Each end of a magnet rotor needs a plate that supports the edge of the glass bandage wound over the magnets, 16,000 plates a year. Taking the core's end face as datum, the core is 21 mm across, the magnets reach 25.7 mm and stop 0.25 mm short of that face, and the bandage runs 2 mm past it; the plate sits on a 13.97 mm shaft seat, with a shaft collar 2.5 mm from the core at one end. It turns at 4,000 rpm at about 120 °C, and it must not lead flux from magnet to magnet.

A steel plate would short the magnets' flux at the ends, and a metal one of any kind can carry eddy currents. Moulded PPS-GF40 does neither and stays stiff at 120 °C, also while the bandage is wound and cured on it.

The plate is a plain disc. Its rim is 25.7 mm, level with the magnets, so the tape runs on without a step. It fills the 2.5 mm up to the collar, which leaves 0.5 mm beyond the bandage's edge, and there the outer corner is rounded by 0.5 mm.

The inner face is flat and rests on the core alone, since the magnets stop short of it. So a magnet is never squeezed endwise.

The bore is 14.13 mm, 0.16 mm over the shaft seat, which lets the plate slide on and leaves a gap for adhesive.

The part in CadQuery (millimetres):

```python
"""Rotor end plate. Lies on the core, clear of the magnets, and carries the bandage's edge."""

import cadquery as cq

CORE_BORE = 14
CORE_PLAY = 0.03
MAGNET_OD = 25.7
PLATE_T = 2.5
PLATE_PLAY = 0.16

bore = (CORE_BORE - CORE_PLAY + PLATE_PLAY) / 2
plate = (
    cq.Workplane("XY")
    .circle(MAGNET_OD / 2)
    .circle(bore)
    .extrude(-PLATE_T)
    .faces("<Z")
    .edges(cq.selectors.RadiusNthSelector(-1))
    .fillet(0.5)
)

result = plate
```
